- One of two columns that carry a cutting rail up and down beside a table. This one is undriven; a strap lifts it.
- Heights are from the floor with the rail down; the stroke is 280 mm upward.
- Two fixed guides, at 495-525 and 705-735 mm, have slots 20.2 mm wide. The column must stay in both.
- On top sits a head with a 20.05 mm bore from 767 to 791 mm, held by a 6 mm cross pin along the rail at 777 mm.
- The strap, 1 mm thick, turns round a roller at 200 mm. Its M6 screw crosses the column square to the rail. The roller is 39 mm over its flanges, and the strap runs 33.5 mm from the column's axis. A slack strap must not leave the groove.
- Loads: 1200 N upward at the roller if the rail snags; 125 N across the rail at 1080 mm when raised.
- Runs dry among lint. 300 a year.

Dry guides want a hard, smooth surface, so I start from 20 mm ground C45 bar and have it chrome plated. Besides sawing and chamfering, it needs only three cross holes, one of them tapped M6 for the roller's screw.

The column is 621 mm long, from 170 to 791 mm. Fully raised, its foot is at 450 mm, still 45 mm below the lower guide. The 1 mm chamfers lead it into guides and head.

Raised, 125 N acts 345 mm above the upper guide: 43 N m, or 55 MPa. A snag is worse. 1200 N at 33.5 mm makes 40 N m at the roller's 6 mm hole, where about 400 mm³ is left, so 100 MPa. C45 takes both.

Another hole, 5 mm, lies 22.5 mm below the roller's axis. A pin through it leaves 0.5 mm to the roller's flanges, half the strap's thickness, so a slack strap cannot climb out. The hole still has 5 mm of steel below it.

The model, in build123d:

```python
"""Far column; z = 0 at its foot, 170 above the floor with the rail down, and x runs along the rail. A pin close under the foot roller's flanges keeps a slack strap in its groove."""

from build123d import *

PLATE = 5
TABLE_H = 800
COLUMN_D = 20
COLUMN_FOOT = 170
COLUMN_HEAD_ROOF = 4
COLUMN_CHAMFER = 1
COLUMN_L = TABLE_H - PLATE - COLUMN_HEAD_ROOF - COLUMN_FOOT
CROSS_PIN_D = 6
CROSS_PIN_DROP = 18
STRAP_T = 1
ROLLER_FLANGE_D = 39
FOOT_ROLLER_Z = 200
KEEPER_D = 5
KEEPER_Z = FOOT_ROLLER_Z - (ROLLER_FLANGE_D + STRAP_T + KEEPER_D) / 2
X, Y, Z = Vector(1, 0, 0), Vector(0, 1, 0), Vector(0, 0, 1)


def at(point, axis=Z, x=None):
    """A place whose z runs along axis."""
    return Plane(Vector(point), x_dir=x, z_dir=axis).location


def holes(points, out, d, depth, lead=0):
    """Holes that enter at points on a face that looks toward out."""
    with Locations(*[at(p, out) for p in points]):
        Cylinder(d / 2, depth, align=(Align.CENTER, Align.CENTER, Align.MAX), mode=Mode.SUBTRACT)
        if lead:
            Cone(d / 2, d / 2 + lead, lead, align=(Align.CENTER, Align.CENTER, Align.MAX), mode=Mode.SUBTRACT)


def turned(*profile):
    """Revolves a half section of (diameter, z) about z."""
    with BuildSketch(Plane.XZ) as half:
        Polygon(*[(d / 2, z) for d, z in profile], align=None)
    revolve(half.sketch.faces(), Axis.Z)


def column():
    end = COLUMN_D - 2 * COLUMN_CHAMFER
    turned((0, 0), (end, 0), (COLUMN_D, COLUMN_CHAMFER), (COLUMN_D, COLUMN_L - COLUMN_CHAMFER), (end, COLUMN_L), (0, COLUMN_L))
    holes([(COLUMN_D / 2, 0, COLUMN_L + COLUMN_HEAD_ROOF - CROSS_PIN_DROP)], X, CROSS_PIN_D, COLUMN_D)


with BuildPart() as p:
    column()
    holes([(0, COLUMN_D / 2, FOOT_ROLLER_Z - COLUMN_FOOT)], Y, 6, COLUMN_D)
    holes([(0, COLUMN_D / 2, KEEPER_Z - COLUMN_FOOT)], Y, KEEPER_D, COLUMN_D)

result = p.part
```
